Four limit switches in a microscope stage each need a carrier that allows setting. The switch is 13.3 mm long and 5.3 thick and lies flat, with two M2 holes 6.5 mm apart; its 2.6 mm wide roller runs at mid-thickness and points toward a drive screw. The switch's opening depth varies by ±0.6 mm from piece to piece, so the switch must be adjustable toward and away from the drive screw.

The floor has two M3 threads, 11 mm either side of the switch's middle and 2.5 mm nearer the drive screw than the switch's holes. Their screws have 7 mm washers. The striker that presses the roller has its lower edge 4 mm above the floor. A housing wall stands 5.7 mm behind the switch's holes, and a moving bracket passes 12.3 mm in front of them. Loads are only the roller's spring. We need 800 a year.

Height comes first. Flat on the floor, the roller would run from 1.35 to 3.95 mm and miss a striker that starts at 4. A plate 3.42 mm thick lifts it to 4.77 to 7.37 mm, fully onto the striker. The same thickness takes through M2 threads for the switch.

It is a flat laser cut in 5052-H32, with the two threads drilled 1.6 mm and tapped afterwards in a jig. Holes under half the sheet's thickness are too small to laser cut cleanly for a tap.

Two slots, 3.4 mm wide, let it move 1 mm each way, which covers the switch's ±0.6 mm. They run across the travel, so setting the depth doesn't move the switch along it. The switching point does move, by 1.7 mm for each millimetre of depth, because the switch opens on the striker's ramp, which lies at 30 degrees to the travel. So the depth is set first, and then the switching point, by sliding the striker along the travel.

The outline is 31 x 12.5 mm. It reaches 4 mm behind the switch's holes and 8.5 in front, so at either end of the setting it stays clear of the wall and the bracket. The washers clear the switch's body by 0.85 mm.

CAD program (build123d, mm):

```python
"""Switch plate. Carries a limit switch. Its slots set how deep the striker presses the roller. Built about the switch's holes"""

from build123d import *

CLEAR = {2: 2.4, 2.5: 2.9, 3: 3.4, 4: 4.5}
SWITCH_PITCH = 6.5
SWITCH_HOLES = [(s * SWITCH_PITCH / 2, 0) for s in (-1, 1)]
SWITCH_PLATE_L, SWITCH_PLATE_Y, SWITCH_PLATE_T, SWITCH_PLATE_R, SWITCH_SETTING = 31, (-4, 8.5), 3.42, 1.5, 1
SWITCH_PLATE_SLOTS = [(s * 11, 2.5) for s in (-1, 1)]
ABOVE = (0, 0, 1)
DOWN = (Align.CENTER, Align.CENTER, Align.MAX)


def facing(point, way):
    """A place whose Z points along way: out of a hole's mouth, or from a screw's shank to its head."""
    return Location(Plane(point, z_dir=way))


def at_height(points, z, way=ABOVE):
    return [facing((x, y, z), way) for x, y in points]


def span(x0, x1, y0, y1, radius=0, mode=Mode.ADD):
    """A rectangle of the open sketch, by its sides."""
    with Locations(((x0 + x1) / 2, (y0 + y1) / 2)):
        if radius:
            RectangleRounded(abs(x1 - x0), abs(y1 - y0), radius, mode=mode)
        else:
            Rectangle(abs(x1 - x0), abs(y1 - y0), mode=mode)


def drilled(places, d, depth):
    with Locations(*places):
        Cylinder(d / 2, depth, align=DOWN, mode=Mode.SUBTRACT)


with BuildPart() as plate:
    with BuildSketch():
        span(-SWITCH_PLATE_L / 2, SWITCH_PLATE_L / 2, *SWITCH_PLATE_Y, SWITCH_PLATE_R)
        with Locations(*SWITCH_PLATE_SLOTS):
            SlotCenterToCenter(2 * SWITCH_SETTING, CLEAR[3], rotation=90, mode=Mode.SUBTRACT)
    extrude(amount=SWITCH_PLATE_T)
    drilled(at_height(SWITCH_HOLES, SWITCH_PLATE_T), 2, SWITCH_PLATE_T)

result = plate.part
```
